A laser altimeter hangs beside the slide-out battery of a survey quadcopter, below a plastic rail. This part holds it. The datum is the front one of two M3 threads in the rail's vertical outer face; the second is 18 mm behind.

- Altimeter: 30 g, 43 mm long, 26 mm high, looking down, on the outboard side. Two M3 threads in its flat back lie 25.5 mm below the datum, 11.5 mm ahead and 6.5 mm behind.
- Its thin ear takes an M3 screw from outside, 22.5 mm behind and 58.5 mm below. There is no access for a spanner at the back.
- Battery: its wall stands 11 mm inboard of the rail's face, down to 74 mm below the datum. It slides past at each change and must not rub.
- Room: no further than 30 mm behind the datum.
- Loads: 3 N in a landing, and knocks from the side in handling.
- 150 a year.

The altimeter weighs only 30 g, so knocks matter more than its weight. A flat hanger would swing inward about two screws in a plastic rail. I therefore bring a strip 8 mm wide down at the rear and bend it toward the battery. It ends 10 mm inboard of the rail's face, 1 mm short of the wall. The pack slides past freely, but a knock closes the gap and the battery backs the bracket.

One laser-cut blank of 2 mm 5052-H32 with a single bend suits 150 a year. This alloy bends at a 2 mm inside radius without cracking.

The rear edge lies 28 mm behind the datum, inside the limit. The two altimeter screws pass from the battery's side, so the altimeter goes on before the bracket does. At the ear a pressed-in M3 nut replaces the spanner. Two short slots pierce the plate below the rail.

CAD program (CadQuery, mm):

```python
"""Altimeter bracket. Its x and y are the aircraft's y, toward the tail, and z, upward; the datum, the rail's front thread, is at x = 62, y = 163.5.

z = 0 lies on the rail and z points outboard; the heel backs the bracket against the battery in a knock.
"""

import math

import cadquery as cq

SIDES = (1, -1)
SHEET = 2
M3_CLEAR = 3.4
CLINCH_HOLE = 4.2
RAIL_SIDE_YS = (62, 80)
RAIL_SIDE_Z = 163.5
HEEL_Y, HEEL_W, HEEL_Z, HEEL_R, HEEL_L = 84, 8, 96, 2, 10  # where the bend starts; it ends 1 mm off the battery
BRACKET = [(HEEL_Y + HEEL_W / 2, 100), (90, 106), (90, 168), (56, 168), (56, 160), (70, 160), (45, 150), (45, 121), (HEEL_Y - HEEL_W / 2, 104)]  # y, z
ALTIMETER, ALTIMETER_Y, ALTIMETER_Z, ALTIMETER_SCREW_Y = (23, 43, 26), 55.5, 127, 9
ALTIMETER_EAR = (84.5, 105)
ALTIMETER_SCREWS = [(ALTIMETER_Y + 4 + s * ALTIMETER_SCREW_Y, ALTIMETER_Z + ALTIMETER[2] / 2 - 2) for s in SIDES]


def bracket_outline(end):
    """The plate, with the heel's strip down to the height end."""
    strip = [(HEEL_Y - HEEL_W / 2, end), (HEEL_Y + HEEL_W / 2, end)]
    return (
        cq.Sketch()
        .polygon([*BRACKET, *strip, BRACKET[0]])
        .vertices("not <Y")
        .fillet(1.5)
        .reset()
        .push([(82.5, 151)])
        .slot(12 - 3.5, 3.5, angle=90, mode="s")
        .reset()
        .push([(74, 149.5)])
        .slot(9 - 3.5, 3.5, angle=90, mode="s")
        .reset()
        .push([*ALTIMETER_SCREWS, *[(y, RAIL_SIDE_Z) for y in RAIL_SIDE_YS]])
        .circle(M3_CLEAR / 2, mode="s")
        .reset()
        .push([ALTIMETER_EAR])
        .circle(CLINCH_HOLE / 2, mode="s")
        .reset()
    )


outline, outer = bracket_outline(HEEL_Z), HEEL_R + SHEET
diagonal = math.sqrt(0.5)

heel = (
    cq.Workplane("YZ", origin=(HEEL_Y, 0, 0))
    .moveTo(HEEL_Z, SHEET)
    .threePointArc((HEEL_Z - outer * diagonal, -HEEL_R + outer * diagonal), (HEEL_Z - outer, -HEEL_R))
    .lineTo(HEEL_Z - outer, -HEEL_L)
    .lineTo(HEEL_Z - HEEL_R, -HEEL_L)
    .lineTo(HEEL_Z - HEEL_R, -HEEL_R)
    .threePointArc((HEEL_Z - HEEL_R * diagonal, -HEEL_R + HEEL_R * diagonal), (HEEL_Z, 0))
    .close()
    .extrude(HEEL_W / 2, both=True)
)

bracket = cq.Workplane("XY").placeSketch(outline).extrude(SHEET).union(heel)

result = bracket
```
